A robot's battery slides in from the rear between two frame walls and must be kept there, yet come out quickly for service.

**Interfaces** (x from the middle, z from the screw axis)
- Walls end in flat faces 10 mm wide, centred at x ±99, each with an M5 thread at z = 0.
- The battery's back lies 4 mm inside those faces. Two foam pads, 60 x 30 x 6 mm, centred at x ±55, fill the gap and are squeezed by 2 mm. They need a backing over their whole area.
- The battery's hand grip starts at z = 22 and must stay open, as must its socket above that.

**Load:** 100 N backward, shared by the pads.

**Environment:** damp air inside a vented cover.

**Quantity:** 1,000 a year.

Two screws and a flat bar are the least that a technician has to remove. The bar is laser-cut from 3 mm DC01 sheet, 216 x 32 mm, with corners of 4 mm radius. It is tumbled so that hands don't meet a sharp edge, then zinc-plated.

The width backs the 30 mm pads with 1 mm to spare at each edge. It also ends 16 mm above the screws, 6 mm short of the grip, so the battery can be held before the strap is off.

Each pad passes on 50 N, 44 mm from its screw: 2.2 N m. On a section of 32 x 3 mm that is 46 MPa, so no bend or rib is needed. The 5.5 mm holes take up the tolerance between the walls.

CAD program (OpenSCAD, mm):

```openscad
// Battery strap. With the rear shell and this strap off, the battery slides out backward.
//
// Drawn lying flat: the brief's z runs along y here, from the screw axis at y = 0. The face at z = 0 meets the walls and the pads.

$fn = 96;

CLEAR_M5 = 5.5;  // ISO 273, medium
FRAME_X = 99;
STRAP_W = 32;
STRAP_T = 3;
CORNER_R = 4;
eps = 0.01;

module rounded_rectangle(size, r) {
    offset(r = r)
        square([size.x - 2 * r, size.y - 2 * r], center = true);
}

difference() {
    linear_extrude(height = STRAP_T)
        rounded_rectangle([2 * FRAME_X + 18, STRAP_W], CORNER_R);
    for (s = [1, -1])
        translate([s * FRAME_X, 0, -eps])
            cylinder(d = CLEAR_M5, h = STRAP_T + 2 * eps);
}
```
